The frames of our glass loading table are welded from square steel tube, 100 × 100 mm with a 6 mm wall and 12 mm outside corners. Fourteen tube ends per machine need closing, all on tubes that lie level. Design the piece that closes them. It carries no load, but it must keep glass dust and washing water out, leave no edge standing proud of the tube for a sleeve to catch on, and let hot gas escape while the frame is welded. The frame is painted afterwards and stands indoors. We need 1,400 a year.

This is a closing plate with no load, so 3 mm S235 is enough, laser-cut and welded on.

It is 94 mm square, so its edge lies 3 mm inside the tube's faces, halfway across the 6 mm wall. That leaves a ledge for the fillet weld, and the plate's edge does not stand proud. The 9 mm corners share their centres with the tube's 12 mm corners, which keeps the ledge the same width all round.

A 6 mm hole lets the gas out. It lies 32 mm below the middle, where less water runs in than through a hole near the top. It is cut with the outline, so the piece needs no second operation.

Left open, though, the hole would still let in washing water and glass dust. Its lower edge is 9 mm above the tube's inside floor, so water up to that depth would stay in the tube. Once the frame is painted and dry, each of the fourteen holes is therefore closed with a push-in plug of soft plastic for a 6 mm hole in 3 mm plate. Its low, rounded head seals against the painted plate, and no sleeve can catch on it. That takes 1,400 plugs a year.

The part in FreeCAD (millimetres):

```python
"""Square cap."""

import FreeCAD as App
import Part
from FreeCAD import Vector

SQUARE = (100, 100, 6)
CAP_T = 3


def tube_cap(w, h, wall, vent=6):
    cap = Part.makeBox(w - wall, h - wall, CAP_T, Vector(-(w - wall) / 2, -(h - wall) / 2, 0))
    corners = [e for e in cap.Edges if e.BoundBox.ZLength > CAP_T / 2]
    cap = cap.makeFillet(1.5 * wall, corners)
    if vent:
        # lets the welding gas out; plugged once the frame is painted
        cap = cap.cut(Part.makeCylinder(vent / 2, CAP_T + 2, Vector(0, -h / 2 + 3 * wall, -1)))
    return cap


result = tube_cap(*SQUARE)
Part.show(result)
```
